Design the window of a bedside alarm clock. Depths run back from the case's front edge, and distances from the axis to the middle of a side.

1. It rests on a wall 1.1 mm wide, at depth 1.1. The wall's outer edge is a rounded square 42.7 mm from the axis, with sides R107.7 and corners R26.7.
2. A springy plastic frame surrounds it. Its opening is 42.9 mm from the axis at depth 0 and flares to 43.5 mm at its front, 1.4 mm ahead of the case. Behind depth 0 it narrows by 4.5° a side.
3. Behind the frame's edge at depth 0, at the middle of each side, is a pocket 9.2 mm wide that reaches 43.9 mm.
4. The hands' cap ends on the axis at depth 2.1. A 20 N thumb press must not reach it.
5. It goes in last, from the front, mustn't rattle, and must come out for repairs.
6. Clear and resistant to scratches; 50,000 a year.

The thumb press sets the thickness. Taken as a disc of 41.6 mm radius on a free edge, 2 mm of acrylic bends about 0.75 mm under 20 N, and 1.0 mm is available. At 1.5 mm it would bend 1.8 mm. Polycarbonate is less stiff, would use up nearly the whole gap at 2 mm, and scratches sooner.

The outline matches the supporting wall and leaves 0.1 mm to the frame at its narrowest. The front face lies 0.5 mm behind the frame's.

Repairs rule out glue, so a nub 8 mm wide on each side snaps behind the frame and reaches 0.55 mm past its edge. The nub's front slopes at 24° and is set 0.1 mm into the frame, which wedges the lens onto the wall and stops rattle. A 0.25 mm chamfer at the back of each tip finds the flared mouth.

It is moulded, parted on the edge of those chamfers, with the gate on a nub where the frame hides it.

The model, in FreeCAD:

```python
"""Lens, drawn with its back on z = 0, which lies at depth 1.1, and its front toward +z."""

from math import radians, sqrt, tan
import FreeCAD as App
import Part
from FreeCAD import Vector

DRAFT = 1
WIDTH = 90
SIDE_R = 110
CORNER_R = 29
TAPER = 4.5  # the case narrows to the back, and so leans back on the table
LIP = 1.1
SKIRT_T, NEST_PLAY = 0.9, 0.1  # the frame's skirt, between the case and the wall under the lens, and the play on each side of it
LENS_T, LENS_DEPTH = 2, 1.1  # its back lies on the supporting wall
NUB_W = 8  # a nub on each side snaps behind the frame
NUB_CATCH, NUB_SLOPE, NUB_PRESS = 0.55, 24, 0.1  # its slope reaches so far into the frame, and wedges the lens tight
NUB_LEAD = 0.25  # chamfer behind its tip, which finds the frame's mouth
SLOPE = tan(radians(TAPER))
SKIRT_INSET = LIP + NEST_PLAY
BORE_INSET = SKIRT_INSET + SKIRT_T
CARRIER_INSET = BORE_INSET + NEST_PLAY + LENS_DEPTH * SLOPE  # at the top of the supporting wall, and of the lens on it


def outline(inset=0, z=0):
    """The case's rounded square, so far inside the front edge."""
    side_r, corner_r = SIDE_R - inset, CORNER_R - inset
    centre = SIDE_R - WIDTH / 2  # of a side's arc, beyond the middle
    reach = SIDE_R - CORNER_R  # from there to the centre of a corner's arc
    corner = (sqrt(2 * reach**2 - centre**2) - centre) / 2
    # the arcs meet at (x, y), and are halfway at (h, 0) and (m, m)
    x = (corner + centre) * side_r / reach - centre
    y = corner * side_r / reach
    h = WIDTH / 2 - inset
    m = corner + corner_r / sqrt(2)
    arcs = [
        ((x, -y), (h, 0), (x, y)),
        ((x, y), (m, m), (y, x)),
        ((y, x), (0, h), (-y, x)),
        ((-y, x), (-m, m), (-x, y)),
        ((-x, y), (-h, 0), (-x, -y)),
        ((-x, -y), (-m, -m), (-y, -x)),
        ((-y, -x), (0, -h), (y, -x)),
        ((y, -x), (m, -m), (x, -y)),
    ]
    return Part.Wire([Part.Arc(*[Vector(px, py, z) for px, py in arc]).toShape() for arc in arcs])


def mirrored(side):
    """The corners of a symmetric polygon, from those of its right side."""
    return side + [(-x, y) for x, y in reversed(side)]


bore, catch = WIDTH / 2 - BORE_INSET, LENS_DEPTH + NUB_PRESS
rise = NUB_CATCH * tan(radians(NUB_SLOPE))
tip = bore + NUB_CATCH

# drafted both ways from the parting
sections = [
    outline(CARRIER_INSET + abs(z - NUB_LEAD) * tan(radians(DRAFT)), z)
    for z in (0, NUB_LEAD, LENS_T)
]
lens = Part.makeLoft(sections, True, True)

corners = mirrored([(tip - NUB_LEAD, 0), (tip, NUB_LEAD), (tip, catch - rise), (bore - NUB_CATCH, catch + rise)])
profile = Part.makePolygon([Vector(x, -NUB_W / 2, z) for x, z in corners + corners[:1]])
nubs = Part.Face(profile).extrude(Vector(0, NUB_W, 0))
for turn in (0, 90):  # nubs
    lens = lens.fuse(nubs.rotated(Vector(0, 0, 0), Vector(0, 0, 1), turn))

result = lens.removeSplitter()
Part.show(result)
```
